- A dust cover for the red-light fault-locator port on top of a handheld instrument. It must stay attached when open.
- Datum: middle of the front edge of a flat land; x along the edge, y towards the back, z outwards.
- The port's nose, 4.6 mm across, ends 3 mm below the land at (0.5, 12.9), behind a 12 mm hole.
- Four 2.4 mm holes through the wall: (±4, 2.2), where it is 2.1 mm thick, and (±4, 21.8), where it is 2.6 mm.
- The case beside the land rises about 3.7 mm above it.
- Room: 16.8 mm wide between the land's shoulder and the next cover; 35 mm from front to back.
- Opened by a fingertip, many times a day, at 0 to 40 °C. Dust only, no water.
- 4,000 a year.

Daily bending without a separate hinge points to silicone, pressed in one piece: a fixed strip, a lid and a web between them. The web is 0.9 mm thick and 14 mm wide, thin enough to fold easily.

Two pairs of pegs do different jobs. Those of the strip stay in for good, so their barbs stand out 0.45 mm a side behind the 2.1 mm wall. Those of the lid must let go under a finger, so their barbs are only 0.2 mm.

The cover is 16 mm wide and 26 mm long, and its top stands a little proud of the case. Under the lid a 12 x 12 mm hollow, about 3 mm deep, leaves a roof 1.8 mm thick; the port's nose ends below the land and does not reach the lid. A notch 11 mm wide and 2 mm high at the rear edge lets a fingertip in. The lid is moulded 22 degrees open, and the pegs hold it shut.

CAD program (FreeCAD, mm):

```python
"""Locator flap. A short cover whose lid stands ajar."""

import math
import FreeCAD as App
import Part
from FreeCAD import Vector

CASE_H = 135
ARCH_X, ARCH_RISE = 102, 3.5  # the top is arched between the bumpers
DRAFT = 1
PANEL_Y, PANEL_X = 64.5, (16.5, 98.5)  # the flat lands under the covers
COVER_D = 26
COVER_PROUD = 1.9
COVER_SLOPE = 3
COVER_WALL = 1.8
FLAP_W, FLAP_AJAR = 16, 22
LEFT, RIGHT = -PANEL_X[1], FLAP_W - PANEL_X[1]
MIDDLE = (LEFT + RIGHT) / 2
HINGE_AT = 4.8
HINGE_W = 1.6
HINGE_T = 1
PEG_D = 2.4
PEGS = [(2.2, 2.1, 0.45), (21.8, 2.7, 0.2)]  # of the strip and of the lid: distance from the front edge, grip, barb
PEG_L, PEG_TIP = 3.7, 1.6  # the tails that draw the strip's pegs through the wall, and are then cut off, are left out
LIFT_LIP = (2.4, 2)  # a fingertip gets under the lid's rear edge

ARCH_R = (ARCH_X ** 2 + ARCH_RISE ** 2) / (2 * ARCH_RISE)
ARCH_Y = CASE_H / 2 + ARCH_RISE - ARCH_R


def rounded_rect(width, depth, r, y, z):
    """The outline of a block at height z."""
    dx, dy = width / 2 - r, depth / 2 - r
    corners = [(dx, dy), (-dx, dy), (-dx, -dy), (dx, -dy)]
    arcs = [
        Part.makeCircle(r, Vector(MIDDLE + cx, y + cy, z), Vector(0, 0, 1), 90 * i, 90 * (i + 1))
        for i, (cx, cy) in enumerate(corners)
    ]
    edges = []
    for i, arc in enumerate(arcs):
        following = arcs[(i + 1) % 4]
        edges += [arc, Part.makeLine(arc.Vertexes[-1].Point, following.Vertexes[0].Point)]
    return Part.Wire(edges)


def block(width, depth, height, y, r=1.0, draft=DRAFT):
    """Rectangular pads or pockets."""
    inset = height * math.tan(math.radians(draft))
    bottom = rounded_rect(width, depth, r, y, 0)
    top = rounded_rect(width - 2 * inset, depth - 2 * inset, r - inset, y, height)
    return Part.makeLoft([bottom, top], True, True)


def under_arch(proud):
    """What lies under the arch of the case, raised by proud."""
    z = CASE_H / 2 + proud - PANEL_Y
    left, right = Vector(-ARCH_X, -5, z), Vector(ARCH_X, -5, z)
    arch = Part.Arc(left, Vector(0, -5, z + ARCH_RISE), right).toShape()
    sides = Part.makePolygon([right, Vector(ARCH_X, -5, -5), Vector(-ARCH_X, -5, -5), left])
    body = Part.Face(Part.Wire([arch] + sides.Edges)).extrude(Vector(0, 45, 0))
    body.rotate(Vector(0, 0, 0), Vector(1, 0, 0), -COVER_SLOPE)
    return body


def make_cover():
    """A fixed strip and a lid, joined by a web. z = 0 is the land, y runs back from the front edge.

    x = 0 is the middle of the case; the brief's datum lies at x = -90.5.
    """
    cover = block(FLAP_W, COVER_D, 12, COVER_D / 2, r=1.8, draft=2).common(under_arch(COVER_PROUD))
    top = max(cover.Faces, key=lambda face: face.CenterOfMass.z)
    cover = cover.makeFillet(1.2, top.Edges)
    pocket = block(FLAP_W - 2 * COVER_WALL - 0.4, COVER_D - 14, 12, COVER_D / 2 + 1).common(
        under_arch(COVER_PROUD - COVER_WALL)
    )
    hinge_groove = Part.makeBox(
        FLAP_W + 2, HINGE_W, 12, Vector(LEFT - 1, HINGE_AT - HINGE_W / 2, 0)
    ).common(under_arch(COVER_PROUD - HINGE_T))
    lift_notch = block(min(FLAP_W - 5, 30), 2 * LIFT_LIP[0], LIFT_LIP[1], COVER_D)
    cover = cover.cut(pocket).cut(hinge_groove).cut(lift_notch)

    for back, grip, barb in PEGS:
        profile = Part.makePolygon([
            Vector(0, 0, 0),
            Vector(PEG_D / 2, 0, 0),
            Vector(PEG_D / 2, 0, -grip),
            Vector(PEG_D / 2 + barb, 0, -grip - 0.2),
            Vector(PEG_TIP / 2, 0, -PEG_L),
            Vector(0, 0, -PEG_L),
            Vector(0, 0, 0),
        ])
        peg = Part.Face(profile).revolve(Vector(0, 0, 0), Vector(0, 0, 1), 360)
        for x in (LEFT + 4, RIGHT - 4):
            cover = cover.fuse(peg.translated(Vector(x, back, 0)))
    return cover


def cover_hinge():
    drop = PANEL_Y + HINGE_T - COVER_PROUD + HINGE_AT * math.tan(math.radians(COVER_SLOPE))
    return [Vector(x, HINGE_AT, ARCH_Y + math.sqrt(ARCH_R ** 2 - x * x) - drop) for x in (LEFT, RIGHT)]


hinge_start, hinge_end = cover_hinge()
hinge_dir = (hinge_end - hinge_start).normalize()
hinge_gap = Part.makeBox(
    FLAP_W + 4, HINGE_W + 0.1, 40, Vector(LEFT - 2, HINGE_AT - (HINGE_W + 0.1) / 2, -20)
)
halves = make_cover().cut(hinge_gap)
strip, lid = sorted(halves.Solids, key=lambda solid: solid.CenterOfMass.y)
lid.rotate(hinge_start, hinge_dir, FLAP_AJAR)

web = Part.makeBox(FLAP_W - 2, HINGE_W + 1.4, HINGE_T - 0.1, Vector(1, -(HINGE_W + 1.4) / 2, 0))
web.Placement = App.Placement(
    hinge_start,
    App.Rotation(hinge_dir, FLAP_AJAR / 2).multiply(App.Rotation(Vector(1, 0, 0), hinge_dir)),
)

result = strip.fuse(web).fuse(lid).removeSplitter()
Part.show(result)
```
